Design the short axle that carries a rear wheel of a sewer crawler and takes in that side's drive. Measure along it from the side plate's outer face, outward positive.

- Bevel wheel: -50.6 to -29.2
- Sprocket: -28.7 to -15.5
- Double-row bearing: -15.5 to -2.5
- Ball bearing: 5 to 14
- Lip seal for an 18 mm shaft: 15 to 22
- Wheel hub: 24 to 42.8, then a 2 mm disc and an M8 nut

Bearings, bevel wheel, sprocket and hub have 15 mm bores, the last three with 5 mm keyways. A shim and a spacer fill the gaps; an M6 screw with a washer closes the inner end.

The bevel wheel brings 24 N m at peak, with a tooth force of 1.05 kN at -50.5. The sprocket's chain passes up to all of that torque on to the front wheel, and then pulls with 0.98 kN at -26, square to the tooth force. The road wheel, centred at 41, carries up to 200 N and pulls with 240 N. Gritty sewage reaches the seal. We need 80 a year.

Everything slides on from the two ends, so one collar is enough. It is 18 mm across, from 14 to 24: it stops the ball bearing on one side and the hub on the other, and the seal runs on it.

I turn the axle from stainless 420, which resists sewage and can be hardened. The seal land is hardened and ground against grit.

Wheel load and pull bend the outer end with only 312 N × 31.5 mm = 9.8 N m. The bevel wheel's tooth force is worse: at the sprocket's key seat, up to 34.5 mm away, it makes 36 N m, or about 210 MPa in a 12 mm core. With the road wheel taking all 24 N m, that torque adds 71 MPa of shear, which makes an equivalent stress of about 245 MPa. With the front wheel taking it, the chain's pull raises the 36 N m only to 37, and no torque goes on to the road wheel. Quenched and tempered bar bears that.

The key seats are 3 mm deep: 16 mm long for bevel wheel and hub, 12 for the sprocket. The shaft ends 0.4 mm short of the bevel wheel and 0.5 mm short of the hub, so that screw and nut clamp the parts and not the axle's end.

The part in CadQuery (millimetres):

```python
"""Rear axle."""

from math import radians, tan
import cadquery as cq

PITCH = {2.5: 0.45, 3: 0.5, 4: 0.7, 5: 0.8, 6: 1, 8: 1.25, 10: 1.5, 12: 1.5, 20: 1.5, 32: 1.5}
B6002 = (15, 32, 9)
LEAD_IN = 0.4
WHEEL_X = 130
RIM_T = 1.5
BODY_W = 172
BODY_X = BODY_W / 2
PLATE_T = 3
PLATE_X = BODY_X + PLATE_T
CARRIER_END = 23
AXLE_D, AXLE_SEAL, AXLE_BEARINGS = B6002[0], (18, 28, 7), (-15.5, 5)  # a 3002 next to the gears, a 6002 next to the wheel
AXLE_SHOULDER = AXLE_BEARINGS[1] + B6002[2]
HUB_START = CARRIER_END + 1
RIM_MID = WHEEL_X - PLATE_X
HUB_END = RIM_MID + RIM_T + 0.3
KEY_W = 5
KEY_SEAT = 3
KEY_LONG = 16
KEY_SHORT = 12
BEVEL_FACE = 11.4
MOTOR_X = 27
BEVEL_END = MOTOR_X + BEVEL_FACE - PLATE_X
KEYS_AT, AXLE_TAP, STUD_L = {"hub": HUB_START + 9, "sprocket": -22, "bevel": -40}, 12, 13
AXLE_KEYS = [("hub", KEY_LONG), ("sprocket", KEY_SHORT), ("bevel", KEY_LONG)]


def turned(*profile):
    """A body of revolution about z from (diameter, z) corners; a third figure chamfers that corner."""
    corners, points = [cq.Vector(p[0] / 2, p[1]) for p in profile], []
    for k, (given, here) in enumerate(zip(profile, corners)):
        beside = (corners[k - 1], corners[(k + 1) % len(corners)])
        points += [here + (other - here).normalized() * given[2] for other in beside] if len(given) > 2 else [here]
    return cq.Workplane("XZ").polyline(points).close().revolve(360, (0, 0, 0), (0, 1, 0))


def tap(size, depth):
    """Blind threads; the tap drill goes on for two pitches and ends in its point."""
    core, end = size - PITCH[size], depth + 2 * PITCH[size]
    return turned((0, 0), (size, 0), (size, depth), (core, depth), (core, end), (0, end + core / 2 / tan(radians(70))))


def key_seat(shaft, middle, length, width, depth):
    return (
        cq.Workplane("XZ")
        .workplane(offset=depth - shaft / 2)
        .center(0, middle)
        .slot2D(length, width, 90)
        .extrude(-width)
    )


start = BEVEL_END + 0.4
end = HUB_END - 0.5

shaft = turned(
    (0, start),
    (AXLE_D, start, LEAD_IN),
    (AXLE_D, AXLE_SHOULDER),
    (AXLE_SEAL[0], AXLE_SHOULDER, 0.5),
    (AXLE_SEAL[0], HUB_START),
    (AXLE_D, HUB_START),
    (AXLE_D, end, LEAD_IN),
    (6.2, end),
    (6.2, end + 2),
    (8, end + 2),
    (8, end + STUD_L, 0.9),
    (0, end + STUD_L),
)
shaft = shaft.cut(tap(6, AXLE_TAP).translate((0, 0, start)))
for name, length in AXLE_KEYS:
    shaft = shaft.cut(key_seat(AXLE_D, KEYS_AT[name], length, KEY_W, KEY_SEAT))

result = shaft
```
